Each arm of a folding quadcopter starts with a fixed tube between the centre frame and the folding joint. Positions are distances from the aircraft's centre, along the arm.
- The frame's clamp grips it from 95 to 155 mm, bore 30.1 mm. A 3 mm dowel stands up from the clamp's lower half at 140 mm and sets the arm's reach.
- The joint's fitting is bonded over the outer end, bore 30.1 mm, with a stop at 245 mm. An upright M3 bolt crosses both at 222 mm.
- Plugs fill the space inside 80 mm.
- An 8 mm power braid and a 2.5 mm signal lead run through the tube, past the bolt.
- The rotor, at 550 mm, lifts up to 117 N.
- The rotor's axis must stand upright, so dowel and bolt have to line up.

Number: 800 a year. Low mass and cost matter.

The tube runs from 90 to 245 mm, so it is 155 mm long. It stands 5 mm out of the clamp and stays clear of the plugs.

Bending is worst where it leaves the clamp at 155 mm: 117 N × 395 mm = 46 N m. A 30 x 1 mm tube has a section modulus of 639 mm³, so 72 MPa, against about 240 MPa yield for 6061-T6; fatigue at the dowel hole needs testing. The 28 mm bore leaves room for both leads beside the bolt.

Drawn aluminium is about as stiff as woven carbon tube of the same wall and cheaper, so I accept its extra mass. Carbon tube with most of its fibres lengthwise would be stiffer. The aluminium tube is sawn, drilled and anodised.

The bolt hole is 3.2 mm and goes through both walls, 132 mm from the inner end. The dowel hole is 3.03 mm, at 50 mm, through the lower wall only. One jig drills both, because any angle between them would tilt the rotor.

CAD program (build123d, mm):

```python
"""Stub tube. x runs outward from its inner end, which lies 90 mm from the aircraft's centre; z is up."""

from build123d import *

JOINT_R = 259
TUBE_D = 30
TUBE_HOLE_D = 3.2
TUBE_BORE = 28      # drawn aluminium tube, about as stiff as woven carbon tube of the same wall
DOWEL_D = 3
DOWEL_HOLE = DOWEL_D + 0.03
STUB_DOWEL_R = 140
INNER_SEAT = -14
INNER_BOLT_X = -37
STUB_START = 90
DOWN = (Align.CENTER, Align.CENTER, Align.MAX)


def tube(d, bore, length):
    with BuildPart() as piece:
        with BuildSketch(Plane.YZ):
            Circle(d / 2)
            Circle(bore / 2, mode=Mode.SUBTRACT)
        extrude(amount=length)
    return piece.part


STUB_L = JOINT_R + INNER_SEAT - STUB_START
STUB_HOLE = JOINT_R + INNER_BOLT_X - STUB_START
STUB_DOWEL = STUB_DOWEL_R - STUB_START
length = STUB_L
bolt = STUB_HOLE
dowel = STUB_DOWEL

blank = tube(TUBE_D, TUBE_BORE, length)
with BuildPart() as piece:
    add(blank)
    with Locations((bolt, 0, 0)):
        Cylinder(TUBE_HOLE_D / 2, 40, mode=Mode.SUBTRACT)
    with Locations((dowel, 0, 0)):
        Cylinder(DOWEL_HOLE / 2, 20, align=DOWN, mode=Mode.SUBTRACT)

result = piece.part
```
